When someone strikes the emergency stop on a patrol robot's flank, this part must take the blow, up to 250 N straight inward, and pass it to the frame rather than to the plastic cover. The frame offers two upright 20 mm profiles, 170 mm apart between centres, with 6 mm slots for M4 nuts in their outer faces. From those faces the switch's mounting plane lies 69 mm further out, midway between the profiles; the switch needs a 22.3 mm panel hole, a nut behind, and 36 mm of depth. A 46 mm foam ring is squeezed against the mounting plane round the switch to keep rain out, so the surface there must be flat. The height must be adjustable to meet the hole in the cover. Each robot has one on either side, which makes 120 a year.

A hat section carries the blow by pressing its feet onto the profiles, so the screws only keep it in place. It is laser-cut and bent from 3.04 mm S235 and zinc-plated. M4 screws in slot nuts let it slide up and down, and their 5.5 mm holes add a little play.

The front is 56 mm wide, which gives the 46 mm foam ring a flat seat. The hole is 22.5 mm. That is the weak section, with 33.5 mm of width left. Taken as a simple beam of 131 mm between the legs, it sees 250 × 131/4 = 8,200 N mm; over 51.6 mm³ that is 159 MPa against a yield of 235. By the same reckoning 1.9 mm sheet would reach about 400 MPa.

The legs stand just inside the profiles, 134 mm apart over their outer faces. This keeps the beam and the feet's overhang short, and leaves ample room for the switch body between them.

CAD program (CadQuery, mm):

```python
"""Stop bracket. A hat section on the outer faces of two posts, so that a blow on the button bears on them.
It is drawn at the robot's front and turned about z onto either flank: the origin is on the robot's upright axis at floor level, z is up, -y points outward, and the posts' outer faces lie at y = -95."""

import cadquery as cq

BUTTON_HOLE = 22.5
STOP_Z = 962
THIN, SHEET, PLATE = 1.9, 3.04, 4.76
BEND = {THIN: 2, SHEET: 4, PLATE: 5}
POST = 20
POSTS = [(110, 85), (140, 70), (85, 85)]  # x and y of the posts in the frame's three tiers; the bracket sits on the last
STOP_Y = 164
STOP_W = 56
STOP_SCREW = 16
FAR = 400  # reaches past any cover
SIDES = (1, -1)
CLEAR = {3: 3.4, 4: 4.5, 5: 5.5, 6: 6.6, 8: 9}  # ISO 273 clearance holes


def fillet_at(body, points, radius):
    """Round the upright edges whose middles lie at the given x and y."""
    edges = [body.edges(cq.selectors.NearestToPointSelector((px, py, STOP_Z))).val() for px, py in points]
    return body.newObject(edges).fillet(radius)


(x, y), half = POSTS[2], POST / 2
edge, leg, face = x + half, x - 18, -y - half - SHEET
inner, back, floor = leg - SHEET, face + SHEET, -STOP_Y + SHEET

bracket = (
    cq.Workplane("XY", origin=(0, 0, STOP_Z - STOP_W / 2))
    .polyline([
        (-edge, face), (-leg, face), (-leg, -STOP_Y), (leg, -STOP_Y), (leg, face), (edge, face),
        (edge, back), (inner, back), (inner, floor), (-inner, floor), (-inner, back), (-edge, back),
    ])
    .close()
    .extrude(STOP_W)
)
bracket = fillet_at(bracket, [(i * px, py) for i in SIDES for px, py in [(inner, back), (leg, -STOP_Y)]], BEND[SHEET] + SHEET)
bracket = fillet_at(bracket, [(i * px, py) for i in SIDES for px, py in [(leg, face), (inner, floor)]], BEND[SHEET])

drills = (
    cq.Workplane("XZ", origin=(0, 0, STOP_Z))
    .circle(BUTTON_HOLE / 2)
    .rarray(2 * x, 2 * STOP_SCREW, 2, 2)
    .circle(CLEAR[5] / 2)
    .extrude(FAR)
)

result = bracket.cut(drills)
```
